If homing fails, a loaded tool slide runs down onto a rubber bumper. Your part holds that bumper inside the slide's housing.

- The bumper is 20 in diameter, with an M6 stud 8 long. Its axis must be 19 above the housing's floor, so that it clears a rail 8 high.
- The part stands on the floor, 5 thick, which has two M5 threads in line with the bumper's axis, 18 and 33 below the bumper's seat.
- To one side a belt runs 16 from that line; on the other the housing's wall is 14.5 away, and a ridge on the floor, 1.5 high, starts at 6.5. The housing's end cap is 76 below the seat.
- Load: 6.1 kg at 350 mm/s. With the bumper giving 4.4, count on 300 N along the axis.

Dry, indoors, rarely hit. 600 a year, one in each machine.

The blow of 300 N acts 19 above the floor and tries to tip the part over its lower edge with 5,700 N mm. A length of 40 puts that edge 22 and 7 from the two screws. The upper screw then takes about 5,700 / 24 = 240 N, little for an M5.

A plain block does the job, so it is sawn from 6061-T6 flat bar, 12 x 25, then drilled and tapped in a jig. Nothing needs milling.

The width of 12 leaves 3 on each side of the M6 thread and slightly more beside the 5.5 screw holes. It also keeps the block 0.5 clear of the ridge on the floor. The height of 25 leaves 3 above the M6 thread. That thread is 12 deep for an 8 mm stud, and ends 3 short of the first screw hole.

CAD program (FreeCAD, mm):

```python
"""Stop block. Carries the lower bumper, which takes the loaded slide at full speed, 0.4 J.
x = 0 is the bumper's seat, and x runs down the machine; z = 0 lies on the housing's floor, which stands upright there."""

import FreeCAD as App
import Part
from FreeCAD import Vector

DOWN = Vector(0, 0, -1)
RIGHT = Vector(1, 0, 0)
CLEAR = {3: 3.4, 4: 4.5, 5: 5.5, 6: 6.6, 8: 9}
BUMPER_Z = 19
BUMPER_STUD = 8
STOP_BLOCK = (40, 12, 25)
STOP_SCREWS = (18, 33)


def holes(shape, points, way, d, depth):
    return shape.cut([Part.makeCylinder(d / 2, depth, Vector(*p), way) for p in points])


long, wide, high = STOP_BLOCK
stop = Part.makeBox(long, wide, high, Vector(0, -wide / 2, 0))
stop = holes(stop, [(0, 0, BUMPER_Z)], RIGHT, 6, BUMPER_STUD + 4)
stop = holes(stop, [(x, 0, high) for x in STOP_SCREWS], DOWN, CLEAR[5], high)

result = stop
Part.show(result)
```
